This housing joins a robot's lower arm to its forearm. The datum is the elbow axis (y): x points forward, z up, and the lower arm is on −y. The forearm rolls about an x-axis at z 215.

- Elbow reducer: seat at y −105, pilot 154, 46 deep, sixteen M6 on 168.
- Its motor: seat at y −38, body toward +y, pilot 80, four M6 on 115.
- Roll bearing: 140 outside, 16 wide, rear face at x 284. Its retainer takes ten M5 on 151.
- Roll drive: enters from +y, sloping 30°, with its pinion at x 247, 22 off the roll axis. Its seat is 104 out, with four M5 on 87 × 48.
- Harness, 19 thick: enters at x 228, z 88, from a cover plate at y −215, which takes two M5 on 50. The leads of both motors come out toward +y at x 150, z 42, through a grommet in a 36 bore.
- Rear cover: 168 wide and 208 high, at x 165 and centred at z 228, with six M4.
- Cable bush on the roll axis: seat at x 218, facing the rear, with three M4 on 120.
- Valve bracket: four M6 on 110 × 56 at z 106.
- Stop pads on the lower arm, 124 from the elbow axis, meet it 2° past −190° and +80°. At 0° the lower arm points straight down (−z) from this housing, and + swings it forward. The pads' striking faces lie 35 to each side of a radius that stands 20° behind the lower arm's line (toward −x at 0°).

Peak torque is 1,400 N m. Every kilogram here loads the shoulder at 840 mm. 1,000 a year, in cardboard dust.

Weight at the end of the lower arm rules out iron, so this is A356 in T6. It must hold two drives and still leave a closed way for the harness. Sand casting with two cores makes that hollow in one piece, and the seats are then milled from five sides and on an angle plate.

The reducer's and the motor's seats are both cut true to a 38 mm bore between them, so motor and reducer share one axis. The roll bearing's seat is 14 deep for a 16 wide bearing. The ring stands 2 proud, and the retainer can clamp it against a ledge of 126 bore, 7 mm wide.

A cast spout reaches out to y −215 for the harness. Inside its mouth is a seat 36 across and 36 deep, where a split plug shuts out dust. The stop lug is cast on the side, ahead of the reducer, and its stop faces need no machining. Only a spare M6 thread, with its spot face, is cut into the lug's end. A flat pad on top takes the valve bracket, and a slanted pad takes the roll drive.

CAD program (build123d, mm):

```python
"""Elbow housing."""

import math
from bisect import bisect
from collections import namedtuple
from functools import cache
from itertools import accumulate
from build123d import *

ELBOW_RISE = 215
Metric = namedtuple("Metric", "pitch clearance head counterbore key")
METRIC = {3: Metric(0.5, 3.4, 5.5, 6, 2.5), 4: Metric(0.7, 4.5, 7, 8, 3), 5: Metric(0.8, 5.5, 8.5, 10, 4), 6: Metric(1, 6.6, 10, 11, 5),
          8: Metric(1.25, 9, 13, 14, 6), 10: Metric(1.5, 11, 16, 17, 8), 12: Metric(1.75, 13.5, 18, 20, 10), 16: Metric(2, 18, 24, 26, 14)}
Plug = namedtuple("Plug", "pitch length")
PLUGS, PLUG_THREAD = {8: Plug(1, 8), 12: Plug(1.5, 10)}, 12  # DIN 906
LEAD_IN = 0.5
STOCK = 3  # on cast faces that are machined
DRAFT = 1.5
Motor = namedtuple("Motor", "size pilot pilot_h pcd screw flange stator brake cap shaft shoulder tip key sealed")
MEDIUM = Motor(100, 80, 6, 115, 6, 10, 130, 50, 32, 19, 8, 55, (6, 12), True)
Reducer = namedtuple("Reducer", "d flange pilot sunk case reach carrier bore case_pcd case_n case_m out_pcd out_n out_m")
J3_REDUCER = Reducer(183, 17, 154, 46, 17, 24, 126, 36, 168, 16, 6, 88, 9, 10)
CARRIER_SINK = 4
J3_THROAT = 38
HYPOID_OFFSET = 22
NEEDLE_BEARING = (18, 24, 12)
J3_RANGE = (-190, 80)
J3_OVERRUN = 2
STOP_PAD, STOP_LUG_W, STOP_TURN = (50, 20, 14), 30, 20  # the lower arm's two lugs stand STOP_TURN degrees toward its back
SNOUT_BORE = 32
SNOUT_SCREWS = 50
J3_FACE_Y = -125
ELBOW_ROWS = [(x, *sides, (5, 3.5), 0) for x, *sides in [
    (-102, -102, 102, -26, 100), (30, -98, 102, -30, 100), (90, -74, 102, -46, 98), (150, -40, 112, -58, 92), (205, 4, 150, -62, 82),
    (250, 58, 185, -58, 70), (290, 135, 215, -40, 46)]]
ELBOW_ENDS = dict(start=(102, "z"))
DRUM_ROWS = [(160, 116, 338, -90, 90, 2.5, 0), (222, 118, 334, -90, 90, 2.4, 0), (262, 126, 316, -86, 86, 2.2, 0), (303, 135, 295, -80, 80, 2, 0)]
DRUM_REAR, DRUM_FRONT = 165, 298
J4_BEARING_X, J4_BEARING = 284, (100, 140, 16)
J4_REAR_TRACK = 95
J4_LEDGE = 126
J3_CASE_Y = J3_FACE_Y - CARRIER_SINK + J3_REDUCER.reach
J3_MOTOR_Y = -38
J3_STOP_R = 124
SPOUT_X, SPOUT_Z, SPOUT_Y = 228, 88, -215
VALVE_PAD_X, VALVE_PAD_Y, VALVE_PAD_Z = 45, -30, 106
J4_BULKHEAD, J4_CHAMBER, J4_PINION_X = 219, 236, 247
J4_SLANT, J4_PAD, J4_HOUSING_T = 30, 104, 46


def up(z, x=0, y=0):
    return Plane((x, y, z), (1, 0, 0), (0, 0, 1)).location


def near(y, x=0, z=0):
    return Plane((x, y, z), (1, 0, 0), (0, -1, 0)).location


def far(y, x=0, z=0):
    return Plane((x, y, z), (1, 0, 0), (0, 1, 0)).location


def fore(x, z=0, y=0):
    return Plane((x, y, z), (0, 1, 0), (1, 0, 0)).location


def aft(x, z=0, y=0):
    return Plane((x, y, z), (0, 1, 0), (-1, 0, 0)).location


def polar(r, angle):
    return r * math.cos(math.radians(angle)), r * math.sin(math.radians(angle))


def ring(pcd, n, staggered=False):
    return [polar(pcd / 2, 360 * (k + staggered / 2) / n) for k in range(n)]


def grid(dx, dy, nx=2, ny=2):
    return [((i - (nx - 1) / 2) * dx, (j - (ny - 1) / 2) * dy) for j in range(ny) for i in range(nx)]


def motor_holes(m):
    return ring(m.pcd, 4, staggered=True)


def case_holes(r):
    return ring(r.case_pcd, r.case_n, staggered=True)


def moved(place, points):
    return [tuple((place * Pos(*p)).position)[:2] for p in points]


Feature = namedtuple("Feature", "kind points size depth top clear")
CENTRE = [(0, 0)]
FACING_H = STOCK + 5


def faced(size, depth=0, clear=0, at=CENTRE, high=FACING_H):
    return Feature("face", at, size, depth, depth - high, clear)


def seat(size, depth, top=0, clear=0, at=CENTRE):
    return Feature("seat", at, size, depth, top, clear)


def pocket(size, depth, top=0, clear=0, at=CENTRE):
    return Feature("pocket", at, size, depth, top, clear)


def sunk(points, d, depth, top=0):
    return Feature("sink", points, d, depth, top, 0)


def tapped(points, m, depth, top=0):
    return Feature("tap", points, m, depth, top, 0)


def tap_drill(f):
    """Diameter and depth of the hole under a thread."""
    return round(f.size - METRIC[f.size].pitch + 0.01, 1), f.depth + 2 * METRIC[f.size].pitch


def ream_drill(f):
    """Diameter and depth of the hole that a reamer follows."""
    return round(f.size - (0.2 if f.size <= 13 else 0.5), 1), f.depth + 0.6


def spun(points):
    return Solid.revolve(Face(Wire.make_polygon([(r, 0, z) for r, z in points])), 360, Axis.Z)


def removed_by(f):
    """What one hole, seat or pocket takes away."""
    if isinstance(f.size, tuple):
        outline = Face.make_rect(*f.size[:2], Plane.XY.offset(-f.depth))
        return Solid.extrude(outline.fillet_2d(f.size[2], outline.vertices()), (0, 0, f.depth - f.top + 1))
    r, top = f.size / 2, 1 - f.top
    point = math.tan(math.radians(31 if f.kind == "way" else 20))
    if f.kind == "spigot":
        inner = f.clear / 2
        return spun([(inner - LEAD_IN, top), (inner - LEAD_IN, -f.top), (inner, -f.top - LEAD_IN), (inner, -f.depth), (r, -f.depth), (r, top)])
    if f.kind in ("tap", "ream", "way"):
        core, deep = (f.size - PLUGS[f.size].pitch, f.depth) if f.kind == "way" else (tap_drill if f.kind == "tap" else ream_drill)(f)
        wide = PLUG_THREAD if f.kind == "way" else f.depth
        return spun([(0, top), (r, top), (r, -wide), (core / 2, -wide), (core / 2, -deep), (0, -deep - core / 2 * point)])
    mouth = [(r + LEAD_IN, top), (r + LEAD_IN, -f.top), (r, -f.top - LEAD_IN)] if f.kind in ("seat", "line") else [(r, top)]
    return spun([(0, top), *mouth, (r, -f.depth), (0, -f.depth - r * point * (f.kind == "drill"))])


def machine(work):
    """Cuts the features of each (face, features) out of the piece that is being built."""
    add([face * Pos(*p) * removed_by(f) for face, features in work for f in features for p in f.points], mode=Mode.SUBTRACT)


def slab(w, h, r, z0, z1, at=Pos(), taper=0, mode=Mode.ADD):
    """A block with round corners from z0 to z1, which narrows on its way by the angle taper."""
    less = abs(z1 - z0) * math.tan(math.radians(taper))
    with BuildSketch(Plane(at * Pos(0, 0, z0))) as foot:
        RectangleRounded(w, h, r)
    if not taper:
        return extrude(foot.sketch, z1 - z0, mode=mode)
    with BuildSketch(Plane(at * Pos(0, 0, z1))) as top:
        RectangleRounded(w - 2 * less, h - 2 * less, r - less)
    return loft([foot.sketch, top.sketch], ruled=True, mode=mode)


def boss(d, z0, z1, at=Pos(), taper=DRAFT, mode=Mode.ADD):
    """A drafted round boss or hollow that starts at z0 and is d across where it ends, at z1."""
    add(at * spun([(0, z0), (d / 2 + abs(z1 - z0) * math.tan(math.radians(taper)), z0), (d / 2, z1), (0, z1)]), mode=mode)


def section(x, y0, y1, z0, z1, n, mid, slope):
    """The outline across X at x: y0 to y1 wide at height mid, z0 to z1 high; n is its fullness above and below. Both halves lean in by slope."""
    y, half, edges = (y0 + y1) / 2, (y1 - y0) / 2, []
    for high, power in zip((z1 - mid, z0 - mid), n):
        lean = min(slope * abs(high), 0.6 * half)
        turns = [k * math.pi / 400 for k in range(401)]
        rise = [abs(math.sin(t)) ** (2 / power) if 0 < k < 400 else 0 for k, t in enumerate(turns)]
        fine = [Vector(x, y + (half - lean * r) * math.copysign(abs(math.cos(t)) ** (2 / power), math.cos(t)), mid + high * r) for t, r in zip(turns, rise)]
        run = [0, *accumulate((b - a).length for a, b in zip(fine, fine[1:]))]
        spots = [(bisect(run, s := run[-1] * k / 12) - 1, s) for k in range(1, 12)]
        points = [fine[0], *(fine[i] + (fine[i + 1] - fine[i]) * ((s - run[i]) / (run[i + 1] - run[i])) for i, s in spots), fine[-1]]
        ways = [Vector(0, -lean, way * high).normalized() * (run[-1] / 12) for way in (1, -1)]
        edges.append(Edge.make_spline(points, ways, parameters=list(range(13)), scale=False))
    return Wire(edges)


def barrel_end(row, depth):
    """Rows that close a body with a drafted barrel about Z."""
    x, y0, y1, z0, z1, n, mid = row
    y, out = (y0 + y1) / 2, []
    for f in (0.12, 0.2, 0.3, 0.4, 0.5, 0.6, 0.7, 0.8, 0.87, 0.93, 0.97, 0.99, 1):
        fz = 1 - (1 - f) ** 4 * 1.3
        out.append((x + depth * (1 - math.sqrt(1 - f * f)), y + (y0 - y) * f, y + (y1 - y) * f, mid + (z0 - mid) * fz, mid + (z1 - mid) * fz, n, mid))
    return out


def even(rows, count):
    """Rows at even steps, on curves that pass through the given ones and never overshoot them."""
    steps = [math.hypot(b[0] - a[0], max(abs(v - u) for u, v in zip(a[1:5], b[1:5]))) for a, b in zip(rows, rows[1:])]
    rates = [[(v - u) / h for u, v in zip(a, b)] for a, b, h in zip(rows, rows[1:], steps)]
    slopes = [rates[0], *([2 * p * q / (p + q) if p * q > 0 else 0 for p, q in zip(a, b)] for a, b in zip(rates, rates[1:])), rates[-1]]
    out = []
    for i in range(count):
        s, k = i * sum(steps) / (count - 1), 0
        while k < len(steps) - 1 and s > steps[k]:
            s, k = s - steps[k], k + 1
        t, h = s / steps[k], steps[k]
        out.append([(1 + 2 * t) * (1 - t) ** 2 * a + t * (1 - t) ** 2 * h * p + t * t * (3 - 2 * t) * b + t * t * (t - 1) * h * q
                    for a, b, p, q in zip(rows[k], rows[k + 1], slopes[k], slopes[k + 1])])
    return out


def body(rows, wall=0.0, start=None, end=None, count=36):
    """A smooth solid along X that is drawn from its mould along Y; with wall, the room inside it."""
    slope = lambda k, i: (rows[min(k + 1, len(rows) - 1)][i] - rows[max(k - 1, 0)][i]) / (rows[min(k + 1, len(rows) - 1)][0] - rows[max(k - 1, 0)][0])
    laid = [(r[0], *(r[i] + wall * math.hypot(1, slope(k, i)) * (1 if i % 2 else -1) for i in range(1, 5)), *r[5:]) for k, r in enumerate(rows)]
    if start:
        laid = barrel_end((laid[0][0] + wall, *laid[0][1:]), start[0] - wall) + laid[1:]
    if end:
        laid = laid[:-1] + barrel_end((laid[-1][0] - wall, *laid[-1][1:]), wall - end[0])[::-1]
    laid = even([(*r[:5], *(r[5] if isinstance(r[5], tuple) else (r[5], r[5])), r[6]) for r in laid], count)
    pairs = [(laid[max(k - 1, 0)], laid[min(k + 1, count - 1)]) for k in range(count)]
    steep = [min(math.hypot(1, max(abs(b[1] - a[1]), abs(b[2] - a[2])) / (b[0] - a[0])), 4) for a, b in pairs]
    return Solid.make_loft([Plane.XZ * section(*r[:5], r[5:7], r[7], math.tan(math.radians(DRAFT)) * s) for r, s in zip(laid, steep)])


def drafted(plane, width, bottom, top, radius=0):
    """A rectangle whose sides lean in above and below its x axis, the parting."""
    lean = math.tan(math.radians(DRAFT))
    side = [(width / 2 + bottom * lean, bottom), (width / 2, 0), (width / 2 - top * lean, top)]
    with BuildSketch(plane) as outline:
        Polygon(*side, *[(-y, z) for y, z in side[::-1]], align=None)
        if radius:
            fillet([v for v in outline.vertices() if abs(v.Y) > 1], radius)
    return outline.sketch


def gabled(solid, pull=Plane.XZ):
    """The solid with draft on its two ends across X; the pull is the y axis of that plane."""
    ends = [v.X for v in solid.vertices()]
    outline = drafted(pull.shift_origin(((min(ends) + max(ends)) / 2, 0, 0)), max(ends) - min(ends) - 0.2, -150, 150).face()
    return (solid & Solid.extrude(Pos(pull.z_dir * -400) * outline, pull.z_dir * 800)).solid()


GREASE = 8  # thread of the grease plugs
SNOUT_HOLES = ring(SNOUT_SCREWS, 2)


def stop_faces(first, last, inner, outer):
    """The corners of a lug that the arm's pads meet when the arm's own lug stands at the angle first or last; inner and outer are measured along that lug."""
    aside = STOP_LUG_W / 2 + STOP_PAD[1]
    return moved(Rot(0, 0, first), [(inner, aside), (outer, aside)]) + moved(Rot(0, 0, last), [(outer, -aside), (inner, -aside)])


J3_CASE, J3_MOTOR_SEAT = near(J3_CASE_Y), far(J3_MOTOR_Y)
SPOUT = near(SPOUT_Y, SPOUT_X, SPOUT_Z)
SPOUT_SEAT_D = 36
SPOUT_SEAT_L = 36
MOTOR_WINDOW = far(62, 150, 42)
J4_FRONT, J4_REAR = fore(DRUM_FRONT, ELBOW_RISE), aft(DRUM_REAR, ELBOW_RISE + 13)
J4_RETAINER_HOLES = ring(151, 10)
DRUM_FLATS = 152  # for the vise
REAR_COVER_W, REAR_COVER_H = 168, 208
REAR_COVER_HOLES = [(x, y + math.copysign((REAR_COVER_H - REAR_COVER_W) / 2, y)) for x, y in ring(REAR_COVER_W - 14, 6, staggered=True)]
VALVE_PAD = up(VALVE_PAD_Z, VALVE_PAD_X, VALVE_PAD_Y)
VALVE_PAD_HOLES = grid(110, 56)
BLANKS = [near(-87, 184, 245), near(J3_FACE_Y + 1.5, 113, 2)]  # spare equipment threads, closed by screws
J4_BUSH_SEAT, BUSH_HOLES = J4_BULKHEAD - 1, [polar(60, angle) for angle in (-30, 90, 210)]
ELBOW_CLAMP = aft(J4_BUSH_SEAT, 156, 18)
J4_GREASE = near(-90, 246, ELBOW_RISE + 8)
J4_DRIVE = Pos(0, 0, ELBOW_RISE) * Rot(-J4_SLANT, 0, 0) * Plane((J4_PINION_X, J4_PAD + J4_HOUSING_T, HYPOID_OFFSET), (0, 0, -1), (0, -1, 0)).location
FLIP = Rot(180, 0, 0)
J4_DRIVE_PAD = J4_DRIVE * Pos(0, 0, J4_HOUSING_T) * FLIP
J4_BLOCK_X = 21
J4_NECK_D = 44
J4_NECK_L = 9
J4_NOSE_D = 32
J4_BLOCK_HOLES = moved(Pos(23, 0), grid(87, 48))
NEEDLE_GAP = 66
J3_GREASE = ring(118, 2, staggered=True)
ELBOW_HOLES = [(J3_MOTOR_SEAT * Pos(0, 0, STOCK), [tapped(J3_GREASE, GREASE, 28)])]
ELBOW_WORK = [
    (J3_CASE, [faced(J3_REDUCER.d + 13, clear=140), seat(J3_REDUCER.pilot, J3_REDUCER.sunk + 2, clear=140), faced(144, J3_REDUCER.sunk + 2, clear=26, high=5),
               tapped(case_holes(J3_REDUCER), 6, 17)]),
    (SPOUT, [faced(90), seat(SPOUT_SEAT_D, SPOUT_SEAT_L, clear=SNOUT_BORE - 2), tapped(SNOUT_HOLES, 5, 12)]),
    *[(blank, [sunk(CENTRE, 14, 0, -6), tapped(CENTRE, 6, 10)]) for blank in BLANKS],
    (J4_GREASE, [sunk(CENTRE, 18, 5, -2), tapped(CENTRE, GREASE, 36, 5)]),
    (J3_MOTOR_SEAT, [faced((104, 104, 11), clear=26, high=5), seat(MEDIUM.pilot, 7, clear=26), seat(45, 14, 7, 26), seat(J3_THROAT, 23, 14, 26),
                     tapped(motor_holes(MEDIUM), 6, 12)]),
    (MOTOR_WINDOW, [faced(60, clear=26), seat(36, 18, clear=26)]),
    (J4_FRONT, [faced(190, clear=110), pocket((90, 30, 11), 5, at=grid(0, DRUM_FLATS + 30, 1, 2)), seat(J4_BEARING[1], DRUM_FRONT - J4_BEARING_X, clear=110),
                pocket(J4_LEDGE, DRUM_FRONT - J4_CHAMBER, DRUM_FRONT - J4_BEARING_X, 118),
                faced(122, DRUM_FRONT - J4_CHAMBER, 80, high=4), seat(110, 70, DRUM_FRONT - J4_CHAMBER, 80), pocket(J4_REAR_TRACK + 4, 81, 70, 80),
                tapped(J4_RETAINER_HOLES, 5, 13)]),
    (J4_REAR, [faced((196, 224, 80), clear=120, at=[(0, -2)]), tapped(REAR_COVER_HOLES, 4, 10)]),
    (aft(J4_BUSH_SEAT, ELBOW_RISE), [pocket(133, 0, -STOCK, 84), tapped(moved(FLIP, BUSH_HOLES), 4, 9.5)]),
    (ELBOW_CLAMP, [pocket(23, 0, -STOCK), tapped(CENTRE, 5, 7.5)]),
    (VALVE_PAD, [faced((150, 100, 17), high=5), tapped(VALVE_PAD_HOLES, 6, 13)]),
    (J4_DRIVE_PAD, [faced((128, 90, 11), at=[(J4_BLOCK_X, 0)], high=5), pocket(J4_NECK_D + 1, J4_NECK_L + 0.5), seat(J4_NOSE_D, J4_PAD - NEEDLE_GAP + 0.5, J4_NECK_L + 0.5),
                    sunk(CENTRE, NEEDLE_BEARING[0] + 1, 54, J4_PAD - NEEDLE_GAP), tapped(J4_BLOCK_HOLES, 5, 12)]),
]


def j3_stop_lug():
    """It stands on the housing's side, ahead of the reducer."""
    high = J3_CASE_Y - J3_FACE_Y + 2
    with BuildPart() as lug:
        with BuildSketch(Plane(J3_CASE).offset(high)) as outline:
            Polygon(*stop_faces(J3_RANGE[1] + J3_OVERRUN - 90 - STOP_TURN, J3_RANGE[0] - J3_OVERRUN - 90 - STOP_TURN, 80, J3_STOP_R + 13), align=None)
            fillet(outline.vertices(), 2)
        extrude(amount=-high - 45, taper=-DRAFT)
        boss(J3_REDUCER.d + 18, high + 1, STOCK, J3_CASE, mode=Mode.SUBTRACT)
    return lug.part


@cache
def elbow_outside():
    with BuildPart() as pad:  # slanted seat of the J4 drive
        slab(76, 104, 12, 2, 119, far(0, J4_PINION_X, ELBOW_RISE - 52), taper=DRAFT)
        split(bisect_by=Plane(J4_DRIVE_PAD).offset(STOCK), keep=Keep.BOTTOM)
    with BuildPart() as elbow:
        add(body(ELBOW_ROWS, **ELBOW_ENDS))
        add(gabled(body(DRUM_ROWS, count=8), Plane.XY))
        add(pad.part)
        boss(J3_REDUCER.d + 8, -70, STOCK, J3_CASE)
        add(j3_stop_lug())
        add(SPOUT * spun([(0, STOCK), (32, STOCK), (38, SPOUT_Y + 0.5), (24, SPOUT_Y - 30), (0, SPOUT_Y - 30)]))
        boss(50, -30, STOCK, MOTOR_WINDOW, taper=10)
        with BuildSketch(Plane.YZ.offset(VALVE_PAD_X)):  # pad for a customer's valves
            Polygon((-72, 70), (12, 70), (12, VALVE_PAD_Z + 3.6), (0, VALVE_PAD_Z + 4), (-72, VALVE_PAD_Z + 2), align=None)
        extrude(amount=66, both=True)
    return elbow.part


@cache
def elbow_j3_room():
    """The pockets of the J3 reducer and its motor."""
    with BuildPart() as room:
        boss(J3_REDUCER.pilot - 9, 1 - J3_REDUCER.sunk, 30, J3_CASE)
        slab(114, 136, 16, STOCK, 90, J3_MOTOR_SEAT, taper=DRAFT)
        boss(28, -30, 10, J3_MOTOR_SEAT)
    return room.part


@cache
def elbow_j4_room():
    """The J4 gear chamber, the cable chamber behind it and the hollow belly."""
    with BuildPart() as room:
        add(body([(40, -84, 92, -20, 86, 3.5, 0), (90, -62, 92, -36, 86, 3.5, 0), (150, -28, 100, -48, 82, 3.5, 0), (205, 18, 130, -54, 72, 3.5, 0),
                  (254, 78, 146, -53, 58, 3.5, 0)], count=8))
        boss(J3_REDUCER.d + 2, -66, 10, J3_CASE, taper=0, mode=Mode.SUBTRACT)
        slab(134, 154, 24, -10, 100, J3_MOTOR_SEAT, mode=Mode.SUBTRACT)
        slab(134, 80, 10, 10, -20, VALVE_PAD, mode=Mode.SUBTRACT)
        slab(REAR_COVER_W - 30, REAR_COVER_H - 30, REAR_COVER_W / 2 - 16, 30, DRUM_REAR - J4_BULKHEAD + STOCK, J4_REAR)
        add(J4_FRONT * spun([(0, 40), (60, 40), (60, J4_CHAMBER + STOCK - DRUM_FRONT), (43, J4_CHAMBER + STOCK - DRUM_FRONT), (43, -100), (0, -100)]))
        slab(36, 76, 12, 85, 170, Pos(J4_BULKHEAD - 22, 0))
        add(SPOUT * Solid.make_cylinder(SNOUT_BORE / 2, 215, Plane.XY.offset(-185)))
        boss(28, -40, 30, MOTOR_WINDOW)
    return room.part


with BuildPart() as elbow:
    add(elbow_outside())
    add([elbow_j3_room(), elbow_j4_room()], mode=Mode.SUBTRACT)
    machine(ELBOW_WORK + ELBOW_HOLES)

result = elbow.part
```
